A welding robot's column has an opening at the back, 82 wide and 296 high about this part's middle, and this part closes it and carries the two plugs from the control cabinet. Measured from its own middle, the column offers eight M5 threads at ±50 across and ±51.8 and ±155.5 up. The power connector, which carries 400 V and is centred 77 below the middle, has an insert of 34 by 112 that reaches 18 back from the panel's front, and four M4 screws at ±16 and ±65 from its own centre. The signal connector, 93 above the middle, has an insert of 34 by 76, with M4 screws at ±16 and ±47. A small circuit board, 76 by 46, hangs behind on 7 mm spacers, 18 above the middle, with M3 screws at ±34 and ±19. Fitters pull heavy plugs here, among dust and spatter. Yearly need: 25.

The connectors are screwed on from the front and the board from the back, and I want no loose nuts, so the plate itself must hold threads. At 4 mm, mild steel gives M4 nearly six turns and M3 eight. That also makes it stiff enough for plugs that are pulled by hand.

The outline is 116 by 335 with 6 mm corners, which puts the column's screws 8 mm from the long edges and the end ones 12 mm from the short edges. The two openings are 36 by 114 and 36 by 78, so each insert has 1 mm all round and the connector's flange covers the edge. Between them 74 mm of plate remains, and the board fits there with 13 mm or more to either opening.

The blank is cut by laser with all its openings and clearance holes. The small threads are then drilled and tapped, the edges broken, the threads plugged against paint, and the plate painted. With plain screws nothing sure would bond the painted plate to the earthed column, and a loose 400 V wire could make it live. The two M5 screws that stand 51.8 below the middle therefore get toothed washers under their heads, which bite through the paint to bare steel. These two go in without thread-locker, which could insulate them from the column, and I ask the column's designer to keep their two threads clean and free of paint. The other six screws have thread-locker and hold the plate still, which keeps these two from working loose.

The part in CadQuery (millimetres):

```python
"""Connector plate, lying on its back: x runs across, y up and z to the front, from the middle of the back face.

PANEL_Z, POWER_Z, SIGNAL_Z and PANEL_BOARD_Z are heights above the floor; the plate's middle is at 252.
Toothed washers under the two column screws at y = -51.8 earth the painted plate.
"""

import cadquery as cq

CLEAR = {3: 3.4, 4: 4.5, 5: 5.5, 6: 6.6, 8: 9, 10: 11, 12: 13.5}
PANEL_T, PANEL_Z = 4, 252
PANEL_COVER = (116, 335)  # carries the connectors
SOCKET_W = 44
POWER_Z = 175
POWER_L = 120
SIGNAL_Z = 345
SIGNAL_L = 84
BOARD_L = 76
BOARD_W = 46
BOARD_EDGE = 4
PANEL_BOARD_Z = 270


def cover_holes(width, height):
    return [(u * (width / 2 - 8), v * (height / 2 - 12)) for u in (1, -1) for v in (1, 1 / 3, -1 / 3, -1)]


def socket_screws(length):
    return [(u * (SOCKET_W / 2 - 6), v * (length / 2 + 5)) for u in (1, -1) for v in (1, -1)]


BOARD_HOLES = [(u * (BOARD_L / 2 - BOARD_EDGE), v * (BOARD_W / 2 - BOARD_EDGE)) for u in (1, -1) for v in (1, -1)]
SOCKETS = ((POWER_Z - PANEL_Z, POWER_L), (SIGNAL_Z - PANEL_Z, SIGNAL_L))
SOCKET_THREADS = [(u, v + z) for z, length in SOCKETS for u, v in socket_screws(length)]
PANEL_BOARD_THREADS = [(u, v + PANEL_BOARD_Z - PANEL_Z) for u, v in BOARD_HOLES]


def rounded_plate(width, height, radius):
    return (
        cq.Workplane("XY")
        .box(width, height, PANEL_T, centered=(True, True, False))
        .edges("|Z")
        .fillet(radius)
    )


plate = rounded_plate(*PANEL_COVER, 6)
for z, length in SOCKETS:
    plate = plate.cut(rounded_plate(SOCKET_W - 8, length - 6, 3).translate((0, z, 0)))

for spots, d in (
    (cover_holes(*PANEL_COVER), CLEAR[5]),
    (SOCKET_THREADS, 4),
    (PANEL_BOARD_THREADS, 3),
):
    plate = plate.faces(">Z").workplane(origin=(0, 0, 0)).pushPoints(spots).hole(d)

result = plate
```
